This shell closes the back of a fighting robot's torso against punches, indoors, 50 a year. From the midpoint between the shoulders (x sideways, y rearward, z up, in mm), it meets the chest shell in the plane y 0, where that has pilot holes for 2.9 screws at x ±58, z −39.5, and it rests on a deck at z 31.9 with M3 threads at x ±50, y 16.5; it must pass the 42 thick shoulder drives on the x axis, a 16 thick neck post at y 2 and the arm cables near x ±77, y 28, z −37. Inside, a warm circuit board 76 wide and 56 high is centred at z 10 with its back at y 39, a 20 mm hit sensor needs a flat seat near the middle of the back, and the belly below, ±47 wide and reaching back to y 53, stays still while the torso bends 15° back and 30° forward.

Punches and small numbers point to printed ABS, painted. I print it upside down on its flat roof, with 1.6 mm walls. It reaches back to y 72, which leaves room behind the board for plugs.

Two 13 mm columns stand on the deck and leave 4 mm of plastic under the M3 heads, so the screws clamp solid material and not the thin roof. Low on each flank a boss rises from the floor, with 3 mm under the head of the screw into the chest.

The shoulder drives pass through 44 mm openings, of which this shell has the rear half, with 1 mm of gap all round. The floor is open to x ±50 and back to y 59 for the belly. A cut-out under each shoulder lets the arm's cable leave.

Ten slots of 32 × 3 mm behind the board let warm air out. They leave the middle closed, where a flat seat at y 69 takes the sensor.

The part in build123d (millimetres):

```python
"""Back shell. The origin is on the floor under the robot's waist axis; the midpoint between the shoulders lies at (0, -12, 470).
torso_shell draws chest and back shell in one piece, with the chest's breast plates, collar screws and core; only what lies behind y -12 is kept."""

import functools
import math
from build123d import *

THIN = 1.9
WALL = 1.6
SCORE = 0.4
SCORE_HALF = 0.7
CLEAR = {2.5: 2.9, 3: 3.4, 4: 4.5}  # clearance holes, ISO 273 medium
PILOT, BOSS, HEAD_ROOM = 2.3, 9.5, 6.4  # pilot hole, boss and head recess of a shell screw
SHOULDER_Y = -12
SHOULDER_Z = 470
TORSO_TOP = 500
COLLAR_SCREW, NAPE_SCREW = (39, -46), (50, 4.5)
FLANK_SCREWS = [(-58, 430.5), (58, 430.5)]  # join chest and back shell
HIT_D = 20
HIT_SEATS = {"chest": (44, -61, 472), "back": (0, 57, 472)}
CHEST_RINGS = [(424, [(18, -82), (50, -47), (80, -22), (80, 20), (54, 54)]),
               (451, [(21, -87), (88, -42), (90, -24), (90, 28), (60, 60)]),
               (492, [(21, -87), (85, -46), (88, -24), (88, 28), (60, 60)]),
               (513, [(24, -58), (68, -39), (72, -24), (72, 20), (52, 46)])]
BIB_RINGS = [(402, [(12, -56), (21, -50), (21, -46)]), (425, [(17, -81), (47, -54), (47, -46)])]
BIB_POCKET = [(405, [(11, -56), (17, -51), (17, -49)]), (427, [(15, -79), (42, -54), (42, -49)])]
WAIST_OPENING = (50, -41, 47)  # half width, front, back
CORE_Z, CORE_HALF, CORE_SEAT, CORE_EAR = 460, [(8, -30), (16, -20), (16, 20), (8, 30)], -73, 26
NECK_Y = -10
NECK_D = 16
BARREL_D = 42
SIDES = {1: "left", -1: "right"}
ADD, CUT, KEEP = Mode.ADD, Mode.SUBTRACT, Mode.INTERSECT
FAR = 700


def both_sides(half):
    """The points and their mirror images, in order round the outline."""
    return [*half, *[(-x, y) for x, y in reversed(half) if x]]


def across(axis, level):
    """The sketch plane square to an axis: (y, z) on x, (x, z) on y, (x, y) on z."""
    return {"x": Plane.YZ.offset(level), "y": Plane.XZ.offset(-level), "z": Plane.XY.offset(level)}[axis]


def pull(sketch, axis, length, mode):
    return extrude(sketch, amount=length, dir=[float(axis == name) for name in "xyz"], mode=mode)


def slab(axis, outline, start, end, mode=ADD, radius=0, grow=0):
    """An outline, with rounded corners or grown all round, extruded along an axis."""
    with BuildSketch(across(axis, start)) as sketch:
        Polygon(*anticlockwise(outline), align=None)
        if grow:
            offset(amount=grow, kind=Kind.INTERSECTION)
        if radius:
            fillet(sketch.vertices(), radius)
    pull(sketch.sketch, axis, end - start, mode)


def rods(axis, centres, d, start, end, mode=ADD):
    with BuildSketch(across(axis, start)) as sketch:
        with Locations(*centres):
            Circle(d / 2)
    pull(sketch.sketch, axis, end - start, mode)


def holes(axis, centres, d, start=-FAR, end=FAR):
    rods(axis, centres, d, start, end, CUT)


def block(x0, x1, y0, y1, z0, z1, mode=ADD, radius=0):
    slab("z", [(x0, y0), (x1, y0), (x1, y1), (x0, y1)], z0, z1, mode, radius)


def strip(a, b, half):
    """The outline of a band from one point to another."""
    side = Vector(a[1] - b[1], b[0] - a[0]).normalized() * half
    return [(p[0] + k * side.X, p[1] + k * side.Y) for p, k in ((a, 1), (b, 1), (b, -1), (a, -1))]


def sink(floor, axis, outline, start, end):
    """Sinks a seam or a panel into a shell, down to a smaller body inside it."""
    with BuildSketch(across(axis, start), mode=Mode.PRIVATE) as sketch:
        Polygon(*anticlockwise(outline), align=None)
    add(pull(sketch.sketch, axis, end - start, Mode.PRIVATE) - floor, mode=CUT)


def anticlockwise(points):
    points = list(points)
    area = sum(a[0] * b[1] - b[0] * a[1] for a, b in zip(points, points[1:] + points[:1]))
    return points if area > 0 else points[::-1]


def inset(rings, wall):
    """The sections of the room inside a lofted body: each side moves in by the wall, and further where the surface slopes."""
    rooms = []
    for k, (level, ring) in enumerate(rings):
        lines = []
        for i in range(len(ring)):
            a, b = Vector(ring[i - 1]), Vector(ring[i])
            normal = Vector(a.Y - b.Y, b.X - a.X).normalized()
            slope = max(abs((Vector(near[i - 1]) + Vector(near[i]) - a - b).dot(normal) / 2 / (at - level)) for at, near in rings[max(k - 1, 0):k + 2] if at != level)
            lines.append((normal, normal.dot(a) + wall * math.hypot(1, slope)))
        corners = []
        for corner, (m, c), (n, d) in zip(ring, lines, lines[1:] + lines[:1]):
            depth = max(c - m.dot(Vector(corner)), d - n.dot(Vector(corner)), key=abs)
            point = Vector(corner) + (m + n) * (depth / (1 + m.dot(n)))
            corners.append((point.X, point.Y))
        rooms.append((level, corners))
    return rooms


def hull(axis, rings, wall=0, shut=(False, False), smooth=False):
    """A body lofted through sections (level, outline), in facets or in curved panels. With a wall: the room inside, closed at the ends that are shut."""
    rings = [(level, anticlockwise(ring)) for level, ring in rings]
    sections = inset(rings, wall) if wall else rings
    body = Solid.make_loft([Wire.make_polygon([across(axis, level).from_local_coords(p) for p in ring]) for level, ring in sections], ruled=not smooth)
    for closed, level, way in zip(shut, (rings[0][0] + wall, rings[-1][0] - wall), (1, -1)):
        if closed:
            body = body.split(across(axis, level), Keep.TOP if (way > 0) != (axis == "y") else Keep.BOTTOM)
    return body


def mirrored(halves):
    return [(level, both_sides(half)) for level, half in halves]


@functools.cache
def torso_shell():
    seat, floor = TORSO_TOP + THIN, CHEST_RINGS[0][0]
    screws = both_sides([COLLAR_SCREW, NAPE_SCREW])
    ears = both_sides([(CORE_EAR, CORE_Z)])
    core = [(x, CORE_Z + z) for x, z in both_sides(CORE_HALF)]
    half, front, back = WAIST_OPENING
    notches = [[(side * COLLAR_SCREW[0] + x, seat + z) for x, z in both_sides([(4, 4), (10, 12)])] for side in SIDES]
    with BuildPart() as room:
        add(hull("z", mirrored(CHEST_RINGS), WALL, (True, True)))
        add(hull("z", mirrored(BIB_POCKET)))
        holes("z", screws, 13, seat, FAR)
        for notch in notches:
            slab("y", notch, -FAR, COLLAR_SCREW[1] + WALL, CUT, grow=WALL)
        holes("y", ears, BOSS - 1, -FAR, CORE_SEAT)
        for x, z in FLANK_SCREWS:  # bosses that stand on the floor
            block(x - 5, x + 5, -FAR, FAR, 0, z + 5, CUT)
        for x, y, z in HIT_SEATS.values():
            holes("y", [(x, z)], HIT_D + 1, y, math.copysign(FAR, y))
    with BuildPart() as shell:
        add(hull("z", mirrored(CHEST_RINGS)))
        for side, notch in zip(SIDES, notches):  # a seam under each breast plate, and a notch in which the collar screw shows
            sink(hull("z", mirrored(CHEST_RINGS), SCORE), "y", strip((side * 26, 438), (side * 84, 463), SCORE_HALF), -FAR, SHOULDER_Y)
            slab("y", notch, -FAR, COLLAR_SCREW[1], CUT)
        add(hull("z", mirrored(BIB_RINGS)))
        slab("y", core, -89, -80, grow=3)  # bezel round the core
        add(room.part, mode=CUT)
        block(-half, half, front, back, floor - 1, floor + 4, CUT, 6)
        slab("y", core, -FAR, CORE_SEAT, CUT, grow=0.25)
        holes("x", [(SHOULDER_Y, SHOULDER_Z)], BARREL_D + 2)
        holes("z", [(0, NECK_Y)], NECK_D + 1, seat, FAR)
        holes("z", screws, CLEAR[3], seat, FAR)
        holes("z", screws, 9, seat + 4, FAR)
        holes("y", ears, PILOT, CORE_SEAT - 8.5, CORE_SEAT)
        for side in SIDES:  # the arm's lead leaves under the shoulder
            slab("x", [(SHOULDER_Y + y, z) for y, z in [(-7, 410), (42, 410), (42, 443), (-7, 443)]], side * 64.5, side * 100, CUT, 4)
    return shell.part


with BuildPart() as back:
    add(torso_shell())
    block(-FAR, FAR, SHOULDER_Y, FAR, 0, FAR, KEEP)
    holes("y", FLANK_SCREWS, CLEAR[3])
    holes("y", FLANK_SCREWS, HEAD_ROOM + 0.4, SHOULDER_Y + 3, FAR)
    for k in range(5):  # vents over the main board
        for side in SIDES:
            slab("y", [(side * 32 + x, 457.5 + 7 * k + z) for x, z in both_sides([(16, -1.5), (16, 1.5)])], 50, FAR, CUT, 1)

result = back.part
```
